Mount a 2 kW servo motor on a robot's wrist so that its belt can be tensioned. 150 a year.

The motor hangs through an opening in a machined aluminium face. Datum is the motor's axis on that face, x along the belt. The opening runs from x = -53 to 77 and y = -52 to 52. Around it are four M6 threads at x = ±14, y = ±59. The motor's flange is 100 square and 12 thick, with a pilot of 95 standing 3 high, and four M8 x 20 screws on a 115 circle, at 45°, put in from the motor's side.

We want 2 mm of shift each way along x. The belt pulls with up to 1 kN, 47 mm above the face, and the motor weighs 6.2 kg. A cover leaves a radius of 73 free, and the pulley's rim starts 32 above the face. Dry and dusty.

The motor must slide along the belt and then stay put. A flat plate between motor and face does both: the motor is screwed to the plate, and the plate moves on four slots.

It is a disc of 138 mm, inside the cover's 73 mm radius. The slots are 10.6 x 6.6, which gives an M6 screw the 2 mm each way. Four such screws at about 9 kN hold 4 x 9 x 0.15 = 5.4 kN by friction, against 1 kN from the belt.

S235, 7.94 mm thick, gives the M8 screws a full diameter of thread; aluminium would want more. It is also deeper than the motor's 3 mm pilot.

The outline and slots are laser-cut. The 95 mm bore is then milled, because it centres the motor, and the M8 holes are tapped. Zinc plating keeps the sliding faces free of rust.

The model, in CadQuery:

```python
"""Motor plate."""

import cadquery as cq

SMALL_PILOT = 95
SMALL_CIRCLE = 115
SMALL_SCREW = 8

MOTOR_PLATE = (138, 7.94)
MOTOR_SLOTS = (28, 118)
MOTOR_SLOT = (10.6, 6.6)

result = (
    cq.Workplane("XY")
    .circle(MOTOR_PLATE[0] / 2)
    .circle(SMALL_PILOT / 2)
    .polarArray(SMALL_CIRCLE / 2, 45, 360, 4)
    .circle(SMALL_SCREW / 2)
    .rarray(*MOTOR_SLOTS, 2, 2)  # the slots tension the belt
    .slot2D(*MOTOR_SLOT)
    .extrude(MOTOR_PLATE[1])
)
```
